Inside a battery box, a small circuit board lies in a bay beside the cells. Cover the bay so that fingers and loose cells cannot touch the board, and hold the board down with the same single screw.

Datum: box centre for x and y, top of the bay's ledges for z, mm.
- Bay walls at x ±23.4 and y 36.65, inner corners 1.4 radius. The ledge toward the cells runs from y 21.15 to 22.45.
- Board's top face at z -4.3.
- Screw: 2.2 thread, 4.2 head, at (-5, 30.5), into a boss under the board.
- Switch stem: 3.5 diameter at (-16, 30.5), rising to z 4.2. It must move freely.
- A solder tag reaches up to z -0.3.

200,000 a year; indoors of the seal, no load but handling.

Nothing loads this piece beyond handling, so a flat ABS moulding 1.2 mm thick is enough. It measures 46.2 x 15.2 mm, which leaves 0.3 mm to the bay's walls, and it covers the ledge on the cell side completely.

One screw has to hold two things. A 4.6 mm post under the plate reaches down 4.3 mm to the board, so the screw clamps plate, post and board against the boss in one stack. The 2.5 mm hole through it lets the 2.2 mm thread pass, cores the post and avoids a thick lump that would sink.

The switch stem gets a 4.7 mm hole, 0.6 mm clear all round, so a slightly shifted board cannot make it bind. Apart from the post the underside is flat, which clears the solder tag by 0.3 mm. The post has 0.5° draft and comes out with the core.

The model, in OpenSCAD:

```openscad
// Board cover.

$fn = 96;

case_w = 50;
case_l = 76.5;
case_r = 3;
wall = 1.6;
rib_draft = 0.5;
seam_z = 17;
room_x = case_w / 2 - wall;
room_y = case_l / 2 - wall;
button_at = [-16, 30.5];
cell_l = 50.3;
strip_t = 0.5;
pip_h = 0.8;
spring_l = 5.5;
near_y = -36.45;  // backs of the contact plates
far_y = near_y + 2 * strip_t + pip_h + cell_l + spring_l;
cover_t = 1.2;
fit = 0.3;
cover_z = seam_z - cover_t;
board_z = 10.5;
board_t = 1;
board_top = board_z + board_t;
screw_at = [-5, 30.5];
boss_d = 4.6;
clear_d = 2.5;
stem_d = 3.5;

boss_h = cover_z - board_top;
eps = 0.01;

module boss() {
    translate([screw_at[0], screw_at[1], -boss_h])
        cylinder(
            h = boss_h + eps,
            r1 = boss_d / 2 - boss_h * tan(rib_draft),
            r2 = boss_d / 2 + eps * tan(rib_draft)
        );
}

module plate() {
    r = case_r - wall;
    linear_extrude(cover_t)
        offset(r) offset(delta = -r)
            translate([-(room_x - fit), far_y])
                square([2 * (room_x - fit), room_y - far_y - fit]);
}

module hole(at, d) {
    translate([at[0], at[1], -boss_h - eps])
        cylinder(h = boss_h + cover_t + 2 * eps, d = d);
}

module cover() {
    difference() {
        union() {
            plate();
            boss();
        }
        hole(screw_at, clear_d);
        hole(button_at, stem_d + 4 * fit);
    }
}

cover();
```
